Five of these run lengthwise under the floor of a cargo basket, 78 mm apart, and turn up at both ends to meet the end rails. That makes 500 a year. Measured from the basket's middle, the end rails are 10 mm tubes at x = ±270, their undersides 104 mm above the part's own centre line along the floor. The floor sheet lies on the part, 5 mm above that line. Two cross bearers support it from 5 mm below the line: one 40 mm wide at x = -73, one 20 mm wide at x = 243. Each part carries 180 N of cargo, spread over 504 mm, and three times that on rough ground. Rain and scratches are normal.

The bearers are not symmetrical, so the load hangs out 179 mm behind the rear one. That overhang sizes the tube. The load is 0.36 N/mm, which bends it with 5.7 N m at the bearer.

I take S355 tube of 10 mm diameter, the height that floor and bearers leave, with a 1.5 mm wall. Its 75 mm³ give 77 MPa at rest and 230 MPa at three times the load. A 1 mm wall would reach about 296 MPa, with little left for a box that stands on one rib.

The part is a plain U: 540 mm between the upright centres and 108 mm high from the centre line along the floor to its tips. Ends sawn square touch the round rails at two spots only and gape by up to 5 mm before and behind, which is too much for a 1.5 mm wall and lets rain into the U. So each end is notched crosswise to a 5.1 mm radius: it fits round the rail's underside with 0.1 mm of room, reaches 4 mm up both its sides and is welded all round. Both bends have an 18 mm radius and lie in one plane, a quick job on a mandrel bender.

CAD program (CadQuery, mm):

```python
"""Long rib. x starts at the basket's middle; z is the height above the ground, so the centre line along the floor lies at z = 402."""

import cadquery as cq

TUBE_D, TUBE_R = 10, 18
LONG_RIB_WALL = 1.5
BASKET_TOP = 511
CROSS_Z = 392
LONG_Z = CROSS_Z + TUBE_D
END_X = 270
FIT_UP = 0.1  # room between a notch and its rail

path = (
    cq.Workplane("XZ")
    .moveTo(-END_X, BASKET_TOP)
    .lineTo(-END_X, LONG_Z + TUBE_R)
    .tangentArcPoint((-END_X + TUBE_R, LONG_Z), relative=False)
    .lineTo(END_X - TUBE_R, LONG_Z)
    .tangentArcPoint((END_X, LONG_Z + TUBE_R), relative=False)
    .lineTo(END_X, BASKET_TOP)
)
tube = (
    cq.Workplane("XY", origin=(-END_X, 0, BASKET_TOP))
    .circle(TUBE_D / 2)
    .circle(TUBE_D / 2 - LONG_RIB_WALL)
    .sweep(path)
)

# the ends are notched to fit round the rails
notches = (
    cq.Workplane("XZ")
    .pushPoints([(-END_X, BASKET_TOP), (END_X, BASKET_TOP)])
    .circle(TUBE_D / 2 + FIT_UP)
    .extrude(TUBE_D, both=True)
)

result = tube.cut(notches)
```
